Background: an easel's canvas shelf is clamped to its mast by a bracket in front and this piece behind. Two bolts draw them together.

Requirements, from the mast's flat back face:
- The mast is 30 mm wide, with its edges rounded to 3 mm.
- Two M5 bolts pass beside it, 56 mm apart, each pulling 300 N through a washer 15 mm across.
- When the easel is folded, its back leg lies parallel to the mast with its near face 12 mm behind it, and should rest on this piece.
- With the nuts slack, the shelf must slide without cocking, even when lifted close to the mast.
- Links cross behind the mast above the shelf. Any height above the bolts shortens the shelf's travel, which should stay above 500 mm; 650 mm would be left with a piece that ended 16 mm above them.
- 10,000 pieces a year.

The folded leg fixes the thickness at 12 mm, so the question is whether that is strong enough. Between its rounded edges the mast bears on 24 mm. Each bolt pulls 16 mm outside that flat, which bends the block with 300 x 16 = 4.8 N m. At 35 mm high it has 840 mm³ and sees 5.7 MPa: pine will do.

The 35 mm height is there for sliding. A tall block bears on a longer stretch of mast, so a slack shelf tilts less before it touches. I put the holes 11 mm from the lower edge and 24 mm from the upper one. That costs 8 mm of travel against the 16 mm case and leaves about 640 mm.

The length is 82 mm, 13 mm beyond each bolt, which gives the washers full support. The shop only cuts planed strip to length and drills two 5.5 mm holes in a jig.

The part in CadQuery (millimetres):

```python
"""Ledge block.

The origin lies midway between the bolts and at mid-thickness, 6 mm behind the mast's back face.
x runs across the mast, y up it and z toward it.
"""

import cadquery as cq

T = 18  # thickness of legs, mast and rails
BOLT_HOLE = 5.5
PIVOT_BACK = 21  # pivot bolt behind the frame's back
SMALL_R = 2
LEDGE_BOLT_PITCH = 56
BLOCK_T = PIVOT_BACK - T / 2  # the folded rear leg lies flat on the block
BLOCK_END, BLOCK_BOLT_Y = 13, 11  # from the bolts to the block's ends and lower edge
LEDGE_BLOCK_H = 35

pitch = LEDGE_BOLT_PITCH
high = LEDGE_BLOCK_H

block = (
    cq.Workplane("XY")
    .center(0, high / 2 - BLOCK_BOLT_Y)
    .box(pitch + 2 * BLOCK_END, high, BLOCK_T)
    .edges("|X")
    .fillet(SMALL_R)
    .faces(">Z")
    .workplane(origin=(0, 0, 0))
    .rarray(pitch, 1, 2, 1)
    .hole(BOLT_HOLE)
)

result = block
```
